A curved bronze tube senses the pressure in a ship's refrigeration gauge. This part closes its free end and passes the movement on to a link. Sizes start from the tube's cut end, on its centreline.

- The tube is a flat oval, 14 x 3.7 mm outside with 1.8 mm corner radii. Its last 5 mm are straight. It is hard-drawn and must not be softened.
- The link's pivot has a 2 mm shank that grips 1.5 mm of thickness. Its axis is parallel to the tube's 14 mm side and lies 5.5 mm beyond the end.
- The link is 1 mm thick, with a rounded end of 3 mm radius. Its near face runs 0.85 mm from the tube's mid-height.
- The end must be leaktight from vacuum to 2.94 MPa. The link pulls with 7 N at most.
- It meets R12 and mineral oil, pulses and vibration.
- The yearly need is 10,000.

Closing the tube and holding the pivot are combined in one brass piece, milled from bar. Brass takes soft solder, which leaves the tube hard, and R12 with mineral oil does not attack it.

A socket 3.5 mm deep fits over the tube with 0.075 mm all round for solder. Pressure pushes the cap off with 2.94 x 49 = 144 N. Spread over 32.3 x 3.5 = 113 mm² of lap, that is 1.3 MPa of shear. The walls are 0.9 mm thick and the end 1.5 mm.

A flat lug stands out from the end at mid-height, so the link pulls close to the tube's centreline and hardly twists it. The lug is 1.5 mm thick to suit the pivot's shank. Its 2 mm hole lies 4 mm from the cap's end face, which leaves 1 mm for the link's rounded end to swing. There is 2 mm of brass beyond the hole, ample for 7 N.

The part in FreeCAD (millimetres):

```python
"""Tip cap. The tube ends at the origin and comes from -x."""

import math

import FreeCAD as App
import Part
from FreeCAD import Vector

SOLDER_GAP = 0.15
TUBE_W = 3.7
TUBE_H = 14
TUBE_CORNER = 1.8
CAP_WALL, CAP_LAP, CAP_FLOOR = 1, 3.5, 1.5
LUG_W, LUG_L, LUG_HOLE_AT = 5.5, 7, 4
SECTOR_T = 1.5
RIVET_D = 2


def tube_section(grow):
    y = TUBE_W / 2 + grow
    z = TUBE_H / 2 + grow
    r = TUBE_CORNER + grow
    m = r * (1 - math.sqrt(0.5))  # from the sides to the middle of a corner arc

    def p(py, pz):
        return Vector(-CAP_LAP, py, pz)

    outline = [
        Part.LineSegment(p(y, r - z), p(y, z - r)),
        Part.Arc(p(y, z - r), p(y - m, z - m), p(y - r, z)),
        Part.LineSegment(p(y - r, z), p(r - y, z)),
        Part.Arc(p(r - y, z), p(m - y, z - m), p(-y, z - r)),
        Part.LineSegment(p(-y, z - r), p(-y, r - z)),
        Part.Arc(p(-y, r - z), p(m - y, m - z), p(r - y, -z)),
        Part.LineSegment(p(r - y, -z), p(y - r, -z)),
        Part.Arc(p(y - r, -z), p(y - m, m - z), p(y, r - z)),
    ]
    return Part.Face(Part.Wire([c.toShape() for c in outline]))


cap = tube_section(CAP_WALL).extrude(Vector(CAP_LAP + CAP_FLOOR, 0, 0))
cap = cap.cut(tube_section(SOLDER_GAP / 2).extrude(Vector(CAP_LAP, 0, 0)))

lug = Part.makeBox(LUG_L, LUG_W, SECTOR_T, Vector(CAP_FLOOR, -LUG_W / 2, -SECTOR_T / 2))
rivet_hole = Part.makeCylinder(
    RIVET_D / 2, 2 * SECTOR_T, Vector(CAP_FLOOR + LUG_HOLE_AT, 0, -SECTOR_T)
)
cap = cap.fuse(lug).cut(rivet_hole).removeSplitter()

result = cap
Part.show(result)
```
